- Swinging body of a way sensor on an axle scanner; 25 a year. It carries a measuring wheel and keeps its electronics dry.
- Datum: the wheel's axis and the housing's back face; x along the arm, y across it, depth toward the wheel.
- Two 686 bearings (13 mm outside, 5 mm wide) at depths of 11.5 to 21.5 mm, bonded in, each with a lip seal toward the wheel. The wheel's 8 mm hub passes out in front; its disc begins at 24.5 mm.
- Hinge pin: 4 mm, at x = 27.1, y = -9.1. The fork is 26.4 mm wide and also holds a 1.5 mm cover and a gasket squeezed to 1 mm.
- The carrier's flat side stands square to the spring, 4.5 mm from the hinge's axis. The housing stops on it after swinging 10 degrees toward the axle or 6 away. Axles are 130 to 180 mm, and the nose must clear them.
- Behind the bearings: a retainer and a board, up to 14.8 mm wide, round-ended about x = 0 and x = 19. An M2 x 16 screw holds the retainer from the front at x = 15, y = 4.5. A nylon washer, 5 mm across and 0.3 mm thick, seals under its head.
- A 6 mm spring pushes with 7.2 N at x = 38, y = 3, depth 11.5, at 55 degrees to the arm.
- Cable gland M6 x 0.75 at the wheel end. Water spray.

Bearings, hinge and sealed cavity must stay true to each other, so all three are cut from one block of 6061 in one set-up. The spring's pocket needs the piece tilted. It's anodised against the water.

The block is 23.5 mm thick. With gasket and cover it fills the fork to 0.2 mm on each side. From the back, a 15 mm wide cavity goes 11.5 mm deep, then the bearing seat of 13.03 mm, which leaves room for the retaining compound that also seals. A 1 mm lip with a 10 mm hole stops the first bearing and clears the hub.

The front is relieved by 1 mm near the wheel, which leaves 2 mm to its disc. About 2.7 mm of metal separates cavity and hinge bore.

Three bosses, 1 mm high, carry the cover, so the gasket is squeezed to the same height every time. The spring sits in a 6.5 mm pocket about 6 mm deep. The gland enters the cavity through the nose.

The part in OpenSCAD (millimetres):

```openscad
/*
Encoder housing. z = 0 is its back face, and z points to the wheel.

HINGE, HOUSING_CORNERS and the spring's places (PRESS_) are measured from the scanner's pivot instead:
x across the axle, y along it, z up. on_arm brings them to the wheel's axis.
*/

$fn = 96;
eps = 0.01;

SHAFT_D = 160;
PIVOT_RISE = 61;  // the scanner's pivot above the axle's shaft
CENTRE = [0, -SHAFT_D / 2 - PIVOT_RISE];  // the axle's centre line, as (x, z)
LEAD_IN = 0.3;
PITCH = 0.4;
CLEARANCE = 2.4;  // ISO 273
FINE_SCREW = 2;
BEARING_D = 13;  // 686, ISO 15: outside
BEARING_W = 5;
ENCODER_TILT = 55;
TYRE_BORE = 22;
TYRE_CORD = 2;
TYRE_SINK = 0.5;  // the tyre gives so much under the encoder's spring, and the wheel's rim still clears the axle by 0.5
TYRE_D = TYRE_BORE + 2 * (TYRE_CORD - TYRE_SINK);  // as it stands on the axle
ENCODER_X = -60.5;
ENCODER = [ENCODER_X, CENTRE.y + sqrt(pow((SHAFT_D + TYRE_D) / 2, 2) - pow(ENCODER_X, 2))];
HINGE = [-37.5, -54];
HINGE_D = 4;
HOUSING_FRONT = -17;
HOUSING_BACK = 6.5;
HOUSING_T = HOUSING_BACK - HOUSING_FRONT;
HOUSING_CORNERS = [[-44, -68], [-33.9, -59.5], [-35.4, -31], [-44.7, -31]];  // chin, heel, brow, crown, as (x, z)
NOSE = 11;
NOSE_W = 20;
NOSE_R = 3;
CHIN_R = 6;
CORNER_R = 0.5;
RELIEF = 1;
RELIEF_TO = 12;
CAVITY_W = 15;
CAVITY_L = 19;
LIP_T = 1;
LIP_BORE = 10;
BEARINGS_TOP = HOUSING_T - RELIEF - LIP_T;
CAVITY_DEEP = BEARINGS_TOP - 2 * BEARING_W;
BONDED_SEAT_D = BEARING_D + 0.03;  // retaining compound seals the outer rings in their seat
RETAINER_SCREW = [15, 4.5];
SEAL_T = 0.3;
SEAL_SEAT_D = 6.5;
COVER_THREAD = 7.5;
GASKET_SET = 1;
BOSS_D = 3.6;
COVER_SCREWS = [[-8, 7], [19.5, -11], [35, 4]];
GLAND_Y = -1.5;
GLAND_Z = 4;
GLAND_THREAD = 6;
PRESS_POCKET_D = 6.5;
PRESS_Y = -5;
PRESS_Z = -38;
PRESS_FROM = -41;
PRESS_TO = -21;

// A place across the axle, in the encoder's own coordinates.
function on_arm(p) =
    let (d = p - ENCODER, c = cos(ENCODER_TILT), s = sin(ENCODER_TILT))
    [d.x * c + d.y * s, d.y * c - d.x * s];

ARM_HINGE = on_arm(HINGE);
PRESS_FLOOR = concat(on_arm([PRESS_FROM, PRESS_Z]), HOUSING_BACK - PRESS_Y);

function unit(v) = v / norm(v);

// The arc that rounds corner p, between its neighbours a and b.
function rounded(a, p, b, r, steps = 24) =
    let (
        u = unit(a - p),
        v = unit(b - p),
        half = acos(u * v) / 2,
        centre = p + unit(u + v) * r / sin(half),
        from = p + u * r / tan(half) - centre,
        start = atan2(from.y, from.x),
        sweep = sign(cross(v, u)) * (180 - 2 * half)
    )
    [for (i = [0 : steps])
        let (t = start + sweep * i / steps)
        centre + r * [cos(t), sin(t)]];

// Holes open at z = 0 and run up.
module bore(d, depth) {
    translate([0, 0, -eps])
        cylinder(d = d, h = depth + eps);
}

// A fitting hole with its lead-in.
module seat(d, depth) {
    bore(d, depth);
    translate([0, 0, -eps])
        cylinder(r1 = d / 2 + LEAD_IN + eps, r2 = d / 2, h = LEAD_IN + eps);
}

function drill_depth(depth, pitch) = depth + 3 * pitch;

// A blind metric thread, and the core hole under it.
module tapped(size, depth, pitch) {
    bore(size, depth);
    bore(size - pitch, drill_depth(depth, pitch));
}

module housing_outline() {
    corners = concat(
        [[-NOSE, NOSE_W / 2], [-NOSE, -NOSE_W / 2]],
        [for (p = HOUSING_CORNERS) on_arm(p)]
    );
    radii = [NOSE_R, CHIN_R, CORNER_R, CORNER_R, CORNER_R, NOSE_R];
    n = len(corners);
    polygon([
        for (i = [0 : n - 1])
            each rounded(corners[(i + n - 1) % n], corners[i], corners[(i + 1) % n], radii[i])
    ]);
}

module cavity_outline(width) {
    hull()
        for (x = [0, CAVITY_L])
            translate([x, 0])
                circle(d = width);
}

module housing() {
    difference() {
        union() {
            linear_extrude(HOUSING_T)
                housing_outline();
            for (p = COVER_SCREWS)
                translate([p.x, p.y, -GASKET_SET])
                    cylinder(d = BOSS_D, h = GASKET_SET + eps);
        }

        translate([RELIEF_TO - 4 * NOSE, -NOSE_W, HOUSING_T - RELIEF])
            cube([4 * NOSE, 2 * NOSE_W, RELIEF + eps]);

        translate([0, 0, -eps])
            linear_extrude(CAVITY_DEEP + eps)
                cavity_outline(CAVITY_W);

        translate([0, 0, CAVITY_DEEP]) {
            seat(BONDED_SEAT_D, 2 * BEARING_W);
            bore(LIP_BORE, HOUSING_T);
        }

        translate(ARM_HINGE)
            seat(HINGE_D, HOUSING_T + eps);

        for (p = COVER_SCREWS)
            translate([p.x, p.y, -GASKET_SET])
                tapped(FINE_SCREW, COVER_THREAD, PITCH);

        translate([RETAINER_SCREW.x, RETAINER_SCREW.y, HOUSING_T])
            rotate([180, 0, 0]) {
                bore(CLEARANCE, HOUSING_T);
                bore(SEAL_SEAT_D, SEAL_T);
            }

        translate([-NOSE, GLAND_Y, GLAND_Z])
            rotate([0, 90, 0])
                bore(GLAND_THREAD, NOSE);

        // the spring's pocket has its floor inside the housing
        translate(PRESS_FLOOR)
            rotate([0, 90, -ENCODER_TILT])
                cylinder(d = PRESS_POCKET_D, h = PRESS_TO - PRESS_FROM);
    }
}

housing();
```
